This tube is the body of a front suspension strut. Heights are from the strut's datum.

- Bottom cap: 52 mm outside, 46 mm bore, rim at 16.5, to be joined gas-tight.
- Spring collar: M52 x 1.5, 21 mm high, to travel at least 90 mm above 247; it goes on from the top. Brackets are welded on below 245.
- Rod guide, 44.45 mm across, from 382.4, and above it a seal washer of 44.5 mm with its top at 403.4. Both must be held down for good against 6.4 kN. An O-ring, 40 x 2.5 mm, goes in between them at 399.4 and seals against the tube's bore.
- Bump-stop cap: 47.6 mm bore, 50 mm outside, rim at 378.5; its inner corner, 2.6 mm radius, rests on the tube's end at 405.

A 35 mm tube stands inside; leave at least 190 cm³ round it between 19 and 382. Cornering puts 1,500 N sideways at 557.5, held by bolts at 140.5 and 36.5. Design for 15 bar of gas. Road salt; 4,000 a year.

The collar fixes 52 mm outside, and the oil room needs a large bore: 44 mm gives 203 cm³. The 4 mm wall sees 625 Nm / 6,730 mm³ = 93 MPa at the upper bolt, and no more under the thread. S355 precision tube is turned, threaded, welded and zinc plated.

The thread runs from 247 to 377, which gives the collar 109 mm. Above it the outside drops to 47.7 mm, a press fit for the bump-stop cap, whose 50 mm then lies just under the thread's root and lets the collar pass.

A 44.5 mm counterbore from 381 takes guide and seal. The 1.6 mm wall left there is rolled inward to 37.5 mm as the last step, since nothing can go in afterwards. At 6.4 kN the lip bends to about 155 MPa.

At the foot, a 45.8 mm pilot, 2.5 mm long, centres the cap and backs its weld, beside a 2 mm bevel.

CAD program (CadQuery, mm):

```python
"""Outer tube. straight_lip: how far the lip stands above the seal before it is rolled."""

import cadquery as cq

TUBE_D, TUBE_BORE, TOP = 52, 44, 405
THREAD_TO = 377
BAND_D, BAND_FROM = 47.7, 378  # seat of the striker cap
SEAT_D, SEAT_FROM, LIP_D, LIP_R = 44.5, 381, 37.5, 1  # guide seat and rolled lip
LIP_T = (BAND_D - SEAT_D) / 2
MOUTH, MOUTH_L = 0.5, 1.6  # lead-in for the O-ring, rolled over with the lip
WELD_BEVEL = 2  # weld beads are not drawn
BOTTOM = 2
CAP_H = 14.5
PILOT_D, PILOT_L, PILOT_LEAD = 45.8, 2.5, 0.3  # centres the bottom cap and backs its weld
TUBE_FROM = BOTTOM + CAP_H
STRIKER_D = 50
straight_lip = 0

under_lip, foot = TOP - LIP_T, TUBE_FROM - PILOT_L
lip = [(BAND_D, TOP), (LIP_D, TOP), (LIP_D, under_lip + MOUTH), (LIP_D + 2 * MOUTH_L, under_lip), (SEAT_D, under_lip)]
if straight_lip:
    end = under_lip + straight_lip
    lip = [(BAND_D, end), (SEAT_D + 2 * MOUTH, end), (SEAT_D, end - MOUTH_L)]
pilot = [(TUBE_BORE, foot), (PILOT_D - 2 * PILOT_LEAD, foot), (PILOT_D, foot + PILOT_LEAD), (PILOT_D, TUBE_FROM)]
corners = [*pilot, (TUBE_D - 2 * WELD_BEVEL, TUBE_FROM), (TUBE_D, TUBE_FROM + WELD_BEVEL), (TUBE_D, THREAD_TO),
           (STRIKER_D, BAND_FROM), (BAND_D, BAND_FROM), *lip, (SEAT_D, SEAT_FROM), (TUBE_BORE, SEAT_FROM - 1)]

wall = cq.Sketch().polygon([(d / 2, z) for d, z in [*corners, corners[0]]])
if not straight_lip:
    wall = (
        wall
        .vertices(cq.selectors.NearestToPointSelector((BAND_D / 2, TOP, 0))).fillet(LIP_R + LIP_T)
        .reset()
        .vertices(cq.selectors.NearestToPointSelector((SEAT_D / 2, under_lip, 0))).fillet(LIP_R)
        .reset()
    )

result = cq.Workplane("XZ").placeSketch(wall).revolve(360, (0, 0, 0), (0, 1, 0))
```
